- Outer plate of a scoop's palm. It steadies the free ends of both jaw pivots, which are otherwise held at one end only.
- Datum: x from the palm's back toward the jaws, y across, on the palm's flat rim.
- Palm: 56 wide, its back at x = -1. Two 2.9 mm tapping screws at (9, 6) and (20, 21).
- Idle jaw: fixed 4 mm pin at (48, 15).
- Driven jaw: a 6 mm nylon journal, 3 mm long past a 0.4 mm gap, turning 35 degrees at (48, -15).
- Load: about 40 N sideways at each pivot when the servo stalls.
- Runs dry in sand and dust.
- One a year.

This is a flat plate with four holes, so it is cut by laser from 3 mm acetal. Acetal slides well on nylon without grease, which would hold sand, and the journal can run straight in the plate with no bush.

The thickness matches the 3 mm journal. If the plate took a whole pivot load alone, 40 N on a 4 x 3 mm bearing face would be 3.3 MPa, little for acetal.

The journal's hole is 6.3 mm, so it turns freely with some dust in it. The fixed pin's hole is 4.1 mm, close enough to steady the pin and loose enough to push the plate on by hand.

The outline follows the palm's 56 mm width and ends 9 mm past the pivots, with 9 mm corner radii there.

The model, in build123d:

```python
"""Palm cheek. It carries the outer ends of both jaws' pivots."""

from build123d import *

PLATE = 3
CLEAR = {3: 3.4, 4: 4.5, 5: 5.5, 6: 6.6}
LEAD_IN = 0.4
EYE_PIN = 4
PALM_W = 56
JAW_AT = 48
JAW_MODULE = 1.5
JAW_TEETH = 20
JAW_R = JAW_MODULE * JAW_TEETH / 2
CHEEK_SCREWS = [(9, 6), (20, 21)]
UP = (Align.CENTER, Align.CENTER, Align.MIN)
CUT = Mode.SUBTRACT


def across(axis, level):
    return {"X": Plane.YZ.offset(level), "Y": Plane.XZ.offset(-level), "Z": Plane.XY.offset(level)}[axis]


def prism(sketch, axis, ends, mode=Mode.ADD):
    """The sketch, extruded along the axis from one end to the other."""
    way = {"X": (1, 0, 0), "Y": (0, 1, 0), "Z": (0, 0, 1)}[axis]
    extrude(across(axis, min(ends)) * sketch, amount=abs(ends[1] - ends[0]), dir=way, mode=mode)


def boss(d, axis, points, ends, mode=Mode.ADD):
    with BuildSketch() as rounds:
        with Locations(*points):
            Circle(d / 2)
    prism(rounds.sketch, axis, ends, mode)


def holes(d, axis, points, ends, lead=0):
    """Round holes, with a lead-in at both mouths if lead is given."""
    boss(d, axis, points, ends, CUT)
    for level, inward in ((min(ends), 1), (max(ends), -1)) if lead else ():
        countersink(d, axis, points, level, inward, lead)


def countersink(d, axis, points, level, inward, lead=LEAD_IN):
    into = inward * (-1 if axis == "Y" else 1)
    with Locations(*[across(axis, level).location * Pos(u, v) * Rot(0 if into > 0 else 180, 0, 0) for u, v in points]):
        Cone(d / 2 + lead, d / 2, lead, align=UP, mode=CUT)


def outline(*corners):
    """A polygon; a corner with a third figure is rounded to that radius."""
    with BuildSketch() as shape:
        area = sum(a[0] * b[1] - b[0] * a[1] for a, b in zip(corners, corners[1:] + corners[:1]))
        Polygon(*[c[:2] for c in (corners if area > 0 else corners[::-1])], align=None)
        for c in corners:
            if len(c) > 2:
                fillet(shape.vertices().sort_by_distance((c[0], c[1], 0))[0], c[2])
    return shape.sketch


with BuildPart() as cheek:
    prism(outline((-1, -PALM_W / 2, 3), (JAW_AT + 9, -PALM_W / 2, 9), (JAW_AT + 9, PALM_W / 2, 9), (-1, PALM_W / 2, 3)), "Z", (0, PLATE))
    holes(CLEAR[3], "Z", CHEEK_SCREWS, (0, PLATE))
    holes(EYE_PIN + 0.1, "Z", [(JAW_AT, JAW_R)], (0, PLATE))
    holes(6.3, "Z", [(JAW_AT, -JAW_R)], (0, PLATE))

result = cheek.part
```
